A drone's camera tilts from level to straight down. This half of its housing holds the camera and takes the drive.

Datum: the tilt axis at the camera's centre plane; x toward the drive gear, y back, z up.
- Camera: a block 8.5 mm square from y -4 to 1, a neck 7 mm across, and a lens head 8.8 mm across from y -9.5 to -13.5. A 6 mm wide flat cable leaves backwards at z 0.
- The other half meets this one at x 0, with 1.5 mm pegs, 2 mm long, at y 4.6, z ±4.6.
- The hull leaves a slot 6.6 mm each side of centre, with 9.5 mm radius round the axis. A 4.6 mm bearing runs through its wall, from x 6.6 to 8.
- Gear: x 9.4 to 12.4, bore 4.5 mm with flats 3.3 mm apart, held on by an axial thread-forming screw, 1.7 x 5 mm, with a 5.5 mm washer head.
- Drive torque: up to 0.02 N m.

50,000 a year are needed.

The camera is wider at its block and lens head than between them, so it can't slide in from one end. Splitting the housing on the centre plane lets it lie in sideways. Each half then leaves its mould along the tilt axis, with the shaft moulded on. ABS suits the small loads and cements well to the other half.

The body is a drum 18 mm across, which leaves 0.5 mm to the hull all round, with a barrel of 6.1 mm radius round the lens. Ribs hold the camera block with 0.1 mm of play above and below. A slot at the back passes the cable.

A 7 mm collar ends 0.05 mm from the hull's wall and keeps the camera central. Beyond it runs a 4.4 mm shaft, with flats 3.2 mm apart for the gear. Taken as a 3.2 mm round with the screw hole in it, the shaft sees about 3 MPa at 0.02 N m. It stops 0.2 mm inside the gear's outer face, so the screw clamps the gear and not the shaft.

The model, in CadQuery:

```python
"""Right camera housing."""

import cadquery as cq
from math import radians, tan

THIN = 1.2  # the drum's wall
DRAFT, BOSS_DRAFT = 0.6, 0.9  # ribs and bores; long bosses and their holes
SHUT = 3.2  # edges of notches, where one half of the mould shuts on the other
PILOT_D = 1.35
DRUM_R, DRUM_HALF, BARREL_R, BARREL_REACH = 9, 6.2, 6.1, 13.5
WELL_HALF = 6.6
LENS_D, SENSOR = 8.8, 8.5
SENSOR_SEAT = SENSOR / 2 + 0.1
TRUNNION_D, TRUNNION_FLATS = 4.4, 3.2
GEAR_X = 9.4
GEAR_W = 3
SHAFT_END_X, GEAR_PILOT = GEAR_X + GEAR_W - 0.2, 5.6  # the shaft ends short, so that the screw clamps the gear


def rise(run, angle):
    return run * tan(radians(angle))


def peg(y, z, d, root, tip, draft=DRAFT):
    """A boss or a core pin along x, d across at its tip."""
    length = abs(tip - root)
    way = cq.Vector(1 if tip > root else -1, 0, 0)
    return cq.Workplane(obj=cq.Solid.makeCone(d / 2 + rise(length, draft), d / 2, length, cq.Vector(root, y, z), way))


def pilot(mouth, floor, d=PILOT_D):
    """The hole for a thread-forming screw, with its lead-in."""
    way, narrow = (1 if floor > mouth else -1), d - 2 * rise(abs(floor - mouth) - 2, BOSS_DRAFT)
    return peg(0, 0, narrow, mouth, floor, BOSS_DRAFT).union(peg(0, 0, d, mouth - way * 0.1, mouth + way * 0.3, 35))


def housing_rooms():
    """The drum's hollow, the lens's bore and the slot for the flex."""
    hollow = peg(0, 0, 2 * (DRUM_R - THIN) - 0.2, -1, SENSOR_SEAT, 1)
    bore = cq.Workplane("XZ").circle((LENS_D + 0.1) / 2).extrude(BARREL_REACH + 1)
    grow = 2 * rise(4.6, SHUT)
    slot = (
        cq.Workplane("YZ", origin=(-1, 0, 0))
        .center(8, 0)
        .rect(4 + grow, 1.2 + grow)
        .extrude(4.6, taper=SHUT)
    )
    return hollow, bore, slot


def housing_half():
    """The right half of the drum and barrel round the camera."""
    grip = SENSOR_SEAT
    reach = BARREL_REACH - 0.05
    grow = 2 * rise(9, DRAFT)
    mould = cq.Workplane("YZ").center(-reach / 2, 0).rect(reach + grow, 18 + grow).extrude(9, taper=DRAFT)
    half = (
        cq.Workplane("XZ", origin=(0, -4, 0))
        .circle(BARREL_R)
        .extrude(BARREL_REACH + 1 - 4)
        .intersect(mould)
        .union(peg(0, 0, 2 * DRUM_R - 0.2, 0, DRUM_HALF, 1))
        .union(peg(0, 0, 7, 1, WELL_HALF - 0.05, 1))
    )
    for room in housing_rooms():
        half = half.cut(room)

    # ribs round the sensor holder and bosses for the two pegs
    grow = 2 * rise(grip + 0.1, DRAFT)
    side_ribs = (
        cq.Workplane("ZY", origin=(grip + 0.1, 0, 0))
        .pushPoints([(grip + 0.5, -1.5), (-grip - 0.5, -1.5)])
        .rect(1 + grow, 5 + grow)
        .extrude(grip + 0.1, taper=DRAFT)
    )
    height = grip + 0.3 - 3.55
    grow = 2 * rise(height, DRAFT)
    end_ribs = (
        cq.Workplane("ZY", origin=(grip + 0.3, 0, 0))
        .pushPoints([(0, -4.55), (0, 1.55)])
        .rect(6 + grow, 1 + grow)
        .extrude(height, taper=DRAFT)
    )
    half = half.union(side_ribs).union(end_ribs)
    for z in (4.6, -4.6):
        half = half.union(peg(4.6, z, 3.6, grip + 0.1, 0))
    return half


# trunnion with flats and a screw hole for the gear
flatted = (
    cq.Workplane("YZ", origin=(GEAR_X, 0, 0))
    .circle(TRUNNION_D / 2)
    .extrude(SHAFT_END_X - GEAR_X)
    .intersect(
        cq.Workplane("YZ", origin=(GEAR_X, 0, 0))
        .rect(2 * TRUNNION_D, TRUNNION_FLATS)
        .extrude(SHAFT_END_X - GEAR_X)
    )
)
trunnion = (
    cq.Workplane("YZ", origin=(DRUM_HALF, 0, 0))
    .circle(TRUNNION_D / 2)
    .extrude(GEAR_X - DRUM_HALF)
    .union(flatted)
    .faces(">X")
    .edges()
    .chamfer(0.3)
)
peg_holes = (
    cq.Workplane("YZ", origin=(-1, 0, 0))
    .pushPoints([(4.6, 4.6), (4.6, -4.6)])
    .circle(1.7 / 2)
    .extrude(3.5)
)

housing = (
    housing_half()
    .union(trunnion)
    .cut(pilot(SHAFT_END_X, SHAFT_END_X - GEAR_PILOT))
    .cut(peg_holes)
)

result = housing
```
